A walking trainer's base has a lifting column in the middle and a long leg at each side. This member joins the two on one side.

Datum: the middle of the base, x outward, y to the rear, z up.

- Inner end: welded to a steel plate, 128 (y) x 48 (z), whose face is at x = 130.
- Outer end: welded to the leg's flank at x = 380, which is flat only from z = -20 to 20.
- Two upright posts, 10 mm thick, pass right through at x = 290, y = -35 and 35, and are welded in.
- A cover leaves a passage of 124 (y) x 44 (z).
- Load: 500 N m of twist about x, and 0.9 kN down at the inner end.
- Indoor use; 120 a year.

Twist governs, so the section must be closed. I take rectangular tube, 120 x 40 x 2, in S235. Its shear stress is 500,000 / (2 x 118 x 38 x 2) = 28 MPa. An open channel of the same sheet would see well over 1,000 MPa.

The 40 mm height just covers the flat of the leg's flank, so the weld there has no gap to fill. At the inner end the plate stands out 4 mm all round, which is room for a fillet weld. The tube also keeps 2 mm from the cover on every side.

The piece is sawn square to 250 mm, since both neighbours are flat. Two pairs of 10.2 mm holes are drilled in a jig through both walls, at x = 290. Each post is then held at two heights and stands upright by itself for welding.

The part in CadQuery (millimetres):

```python
"""Cross tube."""

import cadquery as cq

SIDES = (-1, 1)
LEG_X = 400
LEG_W = 40
CROSS_Y, CROSS_W, CROSS_H, CROSS_WALL = 750, 120, 40, 2  # CROSS_Y is the tube's place in the whole machine; it cancels out here, as the part is drawn about y = 0
DECK_W = 256
BULKHEAD_T = 2
CROSS_X = (DECK_W / 2 + BULKHEAD_T, LEG_X - LEG_W / 2)
BASE_COVER_HOLES = [(s * 290, CROSS_Y + y) for s in SIDES for y in (-35, 35)]
COVER_POST_D = 10
TUBE_R = 5


def rounded_bar(start, end, width, height, radius):
    return (
        cq.Workplane("YZ", origin=(start, 0, 0))
        .rect(width, height)
        .extrude(end - start)
        .edges("|X")
        .fillet(radius)
    )


def cross_member(start, end):
    outer = rounded_bar(start, end, CROSS_W, CROSS_H, TUBE_R)
    inner = rounded_bar(start, end, CROSS_W - 2 * CROSS_WALL, CROSS_H - 2 * CROSS_WALL, TUBE_R - CROSS_WALL)
    return outer.cut(inner)


cover_holes = (
    cq.Workplane("XY", origin=(0, 0, CROSS_H / 2))
    .pushPoints([(x, y - CROSS_Y) for x, y in BASE_COVER_HOLES if x > 0])
    .circle((COVER_POST_D + 0.2) / 2)
    .extrude(-CROSS_H)
)

result = cross_member(*CROSS_X).cut(cover_holes)
```
